- Covers the upper rear of an equipment cabinet, carries its cooling fan and keeps fingers out of it. It comes off for service.
- Opening: 580 mm wide and 670 mm high, between square tubes.
- Datum: the opening's middle, seen from behind.
- Fixing points: two strips, 6 mm in front of the tubes' rear faces, each with three M5 threads at 0 and ±250 mm, at heights ±323 mm. The strips end 270 mm to either side. Nothing may stand out past the tubes.
- Fan: 120 mm square, 38 mm deep, inside the cabinet, with M4 inserts on a 105 mm square. Its axis is 125 mm to the left and 215 mm up. It moves 150 m³/h.
- Mains wiring is inside, so the panel needs an earth point.
- Twenty a year.

A large, thin cover drums beside a fan unless its edges are stiff. I cut it from 1.5 mm 5052 aluminium, which folds well, and bend both upright edges inwards by 13 mm. The folds pass outside the strips. The panel is 576 x 666 mm, so it has 2 mm of play all round, and weighs about 1.6 kg.

Six 5.5 mm holes take the M5 screws. Sheet and button heads together are about 4.3 mm high, inside the 6 mm recess.

The fan's guard is cut into the sheet: eleven slots, 6 mm wide, with bars of 4 mm between them, in a circle of 114 mm. A finger doesn't pass 6 mm. The open area is about 6,100 mm², so 150 m³/h leaves at some 7 m/s. Four 4.5 mm holes hold the fan.

A 5 mm hole takes the earth stud. The black powder coat is masked there, to leave bare metal.

The part in FreeCAD (millimetres):

```python
"""Rear panel."""

import math
import FreeCAD as App
import Part
from FreeCAD import Vector


def both(size, middle=0):
    return middle - size, middle + size


def about(size, middle=0):
    return both(size / 2, middle)


def grid(xs, ys):
    return [Vector(x, y, 0) for x in xs for y in ys]


def spaced(count, pitch, middle=0):
    return [middle + pitch * (k - (count - 1) / 2) for k in range(count)]


CLEAR = {4: 4.5, 5: 5.5}
FOOTPRINT, FRAME_TOP = 660, 1330
TUBE = 40
INNER = FOOTPRINT / 2 - TUBE
REAR_RAIL_Z = 600
STRIP = (540, 24, 3)
STRIP_HOLES = spaced(3, 250)
PANEL_GAP = 2
DOOR_W = 2 * (INNER - PANEL_GAP)
PANEL_T, PANEL_RETURN = 1.5, 13
FAN = (125, 1170)  # x and z in the frame
FAN_SCREWS = grid(both(52.5), both(52.5))
EARTH_STUD = (120, 720)  # x and z in the frame
REAR_OPENING = (REAR_RAIL_Z + TUBE / 2, FRAME_TOP - TUBE)


def block(xs, ys, zs):
    """A box between limits."""
    return Part.makeBox(xs[1] - xs[0], ys[1] - ys[0], zs[1] - zs[0], Vector(xs[0], ys[0], zs[0]))


def bent_block(width, length, top, r):
    """A block up from the ends of the returns, with its two long top edges rounded."""
    box = block(about(width), about(length), (-PANEL_RETURN, top))
    edges = [e for e in box.Edges
             if e.CenterOfMass.z > top - 0.1 and abs(e.CenterOfMass.x) > width / 4]
    return box.makeFillet(r, edges)


def slot(xs, ys, r):
    """A slot through the sheet, with rounded corners."""
    box = block(xs, ys, (0, PANEL_T))
    edges = [e for e in box.Edges if abs(e.CenterOfMass.z - PANEL_T / 2) < 0.1]
    return box.makeFillet(r, edges)


def bores(d, points):
    return [Part.makeCylinder(d / 2, PANEL_T, point) for point in points]


def on_panel(x, z):
    """A point of the frame on the panel, which is seen from behind."""
    return Vector(-x, z - sum(REAR_OPENING) / 2, 0)


height = REAR_OPENING[1] - REAR_OPENING[0]
length = height - 2 * PANEL_GAP
fan = on_panel(*FAN)

# sheet with its two sides bent down
outside = bent_block(DOOR_W, length, PANEL_T, 2 * PANEL_T)
inside = bent_block(DOOR_W - 2 * PANEL_T, length, 0, PANEL_T)
panel = outside.cut(inside)

holes = bores(CLEAR[5], grid(STRIP_HOLES, about(height - STRIP[1])))
holes += bores(5, [on_panel(*EARTH_STUD)])
holes += bores(CLEAR[4], [fan + p for p in FAN_SCREWS])
for y in spaced(11, 10):  # the fan's finger guard
    holes.append(slot(both(round(math.sqrt(57 ** 2 - y ** 2)), fan.x), about(6, fan.y + y), 2))

result = panel.cut(Part.makeCompound(holes)).removeSplitter()
Part.show(result)
```
